Dust box of a robot vacuum, lifted out from above. Heights are from the floor, places from the robot's centre.
- Hold 500 ml beside a filter 9 thick and 75 x 55 mm, which stands against the left wall on a 3 mm foam seal squeezed to 2.1.
- Fit a bay with its floor at 13, front wall 42.1 behind, a duct face 51.6 to the left, a tank 125 behind, and a chassis wall 113 to the right with a rear corner rounded to a radius of 31. Duct, tank and right wall are measured at the floor, the front wall at its top, 53 high. All lean outward by 0.6°.
- Take air from a 60 x 16.4 throat in front, on the middle line, 32 high. It widens to a mouth of 64.4 x 20.8 in a rubber flange, 1.4 thick, that lies on the front wall.
- Pass it to a duct window 56 to 110 behind, 21 to 61 high.
- Leave a floor port of 36 x 11, centred 74 right and 58 behind, for the base station. A film flap glued under the box shuts it.
- Press on 3 mm foam seals at front and left. The front one is glued to the box and meets the flange, past whose edge a ramp leads it; the left one is glued to the duct.
- Carry a snap-on lid at 71.
- Bear 7,000 Pa of suction and 0.4 kg. Show the filling level.
- 100,000 a year.

Clear polycarbonate shows the dust and survives a drop while being emptied. The box is 164 x 80 mm at its rim and 57 mm high, and holds about 590 ml beside the filter.

All sides taper by 0.6°. The mould needs that, and it eases the box past its foam seals, but does not keep it from rubbing along them: they end up squeezed by 1 mm, and 50 mm further up the taper has freed only 50 x tan 0.6° = 0.5 mm of that. Both foams therefore need a smooth skin. A 1.2 mm chamfer at the bottom leads the box past the duct's foam.

Walls are 2.3 mm. Suction puts 0.75 x 0.007 x 74.5² / 2.3² = 5.5 MPa on the floor, but it bends the long walls most, as the lid does not keep their rims from moving inward. As cantilevers they see 3 x 0.007 x 54.7² / 2.3² = 11.9 MPa. In front, the inlet leaves 93 of 159 mm: at most 11.9 x 159 / 93 = 20 MPa, a third of the 60 MPa or so at which PC yields.

The long walls are strong enough, but not stiff enough. As cantilevers their rims move inward by 1.5 x 0.007 x 54.7⁴ / (2,300 x 2.3³) = 3.4 mm, and the top of the front foam follows by half of that. The end walls hold back a part, but the foam is squeezed by only 1 mm and can open. The lid must therefore get a tab 60 mm long inside the middle of each long wall, 0.8 mm clear of it, to prop the rim; the model has neither the lid nor these tabs yet. The top of the foam then moves by some 0.5 mm and stays squeezed.

The inlet is 66 x 22.4 mm, 0.8 mm larger all round than the flange's mouth. At 63 x 19.4 mm it would still be 1.5 mm larger all round than the throat, but 0.7 mm smaller than that mouth, so its edge would stand in the stream and could catch hair. Toward the duct there are three windows of 15.6 x 40 mm, with bars that stiffen the wall. Two ribs keep the filter upright. Catches for the lid sit outside the rim, clear of its seal. Inlet and windows are formed by two slides.

The model, in CadQuery:

```python
"""Bin."""

import math
import cadquery as cq

DRAFT, STEEP = 1.0, 0.6  # on short and on tall walls
FLOOR_Z = 13
THROAT_W = 60
THROAT_H = 16.4
THROAT_Z = 32
BIN_X = (-113.5, 50.15)
BIN_Y = (45.35, 125.55)
BIN_Z = 70
BIN_CORNER = 31
BIN_WALL = 2.3
BIN_LATCHES = (-58, 15)
BIN_LATCH_Z = 61
BIN_HOOK_Z = 68.9
PORT_X, PORT_Y = (-92, -56), (52.5, 63.5)  # where the base station empties the bin
SQUEEZED = 2.1
FILTER_T = 9
FILTER_X = BIN_X[1] - BIN_WALL - SQUEEZED - FILTER_T
AIR_Y, AIR_Z = (56, 110), (21, 61)


def bin_plan(inset=0):
    (x0, x1), (y0, y1) = BIN_X, BIN_Y
    return (
        cq.Sketch()
        .push([((x0 + x1) / 2, (y0 + y1) / 2)])
        .rect(x1 - x0 - 2 * inset, y1 - y0 - 2 * inset)
        .reset()
        .vertices("<Y or >X")
        .fillet(4.5 - inset)
        .reset()
        .vertices("<X and >Y")
        .fillet(BIN_CORNER - inset)
        .reset()
    )


BIN_FLOOR = FLOOR_Z + BIN_WALL


def bin_room():
    """The hollow of a shell, rounded where its floor meets the walls."""
    return (
        cq.Workplane("XY", origin=(0, 0, BIN_Z))
        .placeSketch(bin_plan(BIN_WALL))
        .extrude(BIN_FLOOR - BIN_Z, taper=STEEP)
        .faces("<Z")
        .edges()
        .fillet(0.8)
    )


inside, third, (y0, y1) = bin_room(), (AIR_Y[1] - AIR_Y[0]) / 3, BIN_Y

body = (
    cq.Workplane("XY", origin=(0, 0, BIN_Z))
    .placeSketch(bin_plan())
    .extrude(FLOOR_Z - BIN_Z, taper=STEEP)
    .faces("<Z")
    .edges()
    .chamfer(1.2)  # leads it past the duct's gasket
)

# Catches for the lid, outside its seal
latches = (
    cq.Workplane("XY", origin=(0, 0, BIN_Z))
    .pushPoints([(x, y0) for x in BIN_LATCHES])
    .rect(12, 1.8)
    .extrude(BIN_LATCH_Z - BIN_Z, taper=STEEP)
)
hooks = (
    cq.Workplane("XY", origin=(0, 0, BIN_Z))
    .pushPoints([(x, y1) for x in BIN_LATCHES])
    .rect(14, 3)
    .extrude(BIN_HOOK_Z - BIN_Z, taper=DRAFT)
)
body = body.union(latches).union(hooks).cut(inside)

# Ribs that hold the filter, 1.3 x 4 at their tips
rib_h = BIN_Z - 2 - BIN_FLOOR
spread = 2 * rib_h * math.tan(math.radians(STEEP))
ribs = (
    cq.Workplane("XY", origin=(0, 0, BIN_FLOOR))
    .pushPoints([(FILTER_X - 0.65, y) for y in (y0 + 4, y1 - 4)])
    .rect(1.3 + spread, 4 + spread)
    .extrude(rib_h, taper=STEEP)
)
body = body.union(ribs)

# The throat's edge lies outside the flange's mouth, out of the stream
throat = (
    cq.Workplane("XZ", origin=(0, y0, THROAT_Z))
    .rect(THROAT_W + 6, THROAT_H + 6)
    .extrude(-(BIN_WALL + 1))
    .edges("|Y")
    .fillet(6)
)
air = (
    cq.Workplane("YZ", origin=(BIN_X[1], 0, 0))
    .pushPoints([(AIR_Y[0] + (k + 0.5) * third, sum(AIR_Z) / 2) for k in range(3)])
    .rect(third - 2.4, AIR_Z[1] - AIR_Z[0])
    .extrude(-(BIN_WALL + 1))
    .edges("|X")
    .fillet(2)
)
port = (
    cq.Workplane("XY", origin=(sum(PORT_X) / 2, sum(PORT_Y) / 2, FLOOR_Z))
    .rect(PORT_X[1] - PORT_X[0], PORT_Y[1] - PORT_Y[0])
    .extrude(BIN_WALL)
    .edges("|Z")
    .fillet(3)
)

result = body.cut(throat).cut(air).cut(port)
```
